Gears in an electric clamp are greased through a hatch in the side of the motor housing. This piece closes it. Datum: centre of the four screw holes, on the housing's flat side.

- Hatch: 14 long and 26 high, its centre 17 mm forward.
- Housing: M3 threads at ±27 mm lengthwise and ±18.5 mm in height.
- A gasket of 1.5 mm rubber sheet lies between, with a 52 × 26 mm opening and 6.5 mm holes at the screws. It should be squeezed by a fifth, however hard the screws are tightened.
- Room: 80 long, 50 high, 15 outward.
- Weld spatter outside, grease inside.
- Taken off at each greasing.
- Number needed: 2,000 a year.

The gasket must not depend on the fitter's hand. So a round foot, 6 mm across and 1.2 mm high, stands at each screw, passes through the gasket's hole and meets the housing. That leaves 1.2 mm for 1.5 mm of rubber, a squeeze of one fifth, and the screws clamp metal on metal.

The cover is 70 × 48 mm, which gives the gasket a wide rim round its opening. It is 9 mm thick, and the inside is hollowed to a 2.5 mm floor to match the 52 × 26 mm opening. The screw heads sit deep in counterbores, with 4 mm of metal beneath, foot included, where spatter cannot easily weld them up.

Feet, hollow and counterbores are all milled from 6061 flat bar, with no tool to pay for at this volume. The outer edge has a 1 mm chamfer, and the part is anodised black.

The part in CadQuery (millimetres):

```python
"""Side cover.

x runs forward and z outward from the middle of the four screws. z = 0 is the face that presses on the gasket;
the housing's flat side, the brief's datum, lies at z = -1.2, where the feet end.
"""

import cadquery as cq

CLEARANCE = {2.5: 2.7, 3: 3.4, 4: 4.5, 5: 5.5, 6: 6.6, 8: 9}
COUNTERBORE = {3: 6, 4: 7.5, 5: 10, 8: 14}
POCKET_R = 4.5
COVER_L = 70
COVER_H = 48
COVER_T = 9
COVER_R = 3
COVER_FLOOR, COVER_SEAT, COVER_EDGE = 2.5, 2.8, 1
COVER_SCREWS = [(i * 27, j * 18.5) for i in (-1, 1) for j in (-1, 1)]
COVER_HOLLOW = (0, 0, 52, 26)  # and the opening of its gasket
COVER_FOOT_D = 6
COVER_FOOT_H = 1.2


def panel(x, y, length, width, radius, height):
    """A plate with rounded corners, up from z = 0."""
    return (
        cq.Workplane("XY")
        .center(x, y)
        .rect(length, width)
        .extrude(height)
        .edges("|Z")
        .fillet(radius)
    )


feet = cq.Workplane("XY").pushPoints(COVER_SCREWS).circle(COVER_FOOT_D / 2).extrude(-COVER_FOOT_H)

cover = (
    panel(0, 0, COVER_L, COVER_H, COVER_R, COVER_T)
    .faces(">Z")
    .edges()
    .chamfer(COVER_EDGE)
    .union(feet)
    .cut(panel(*COVER_HOLLOW, POCKET_R, COVER_T - COVER_FLOOR))
    .faces(">Z")
    .workplane(origin=(0, 0, COVER_T))
    .pushPoints(COVER_SCREWS)
    .cboreHole(CLEARANCE[3], COUNTERBORE[3], COVER_T - COVER_SEAT)
)

result = cover
```
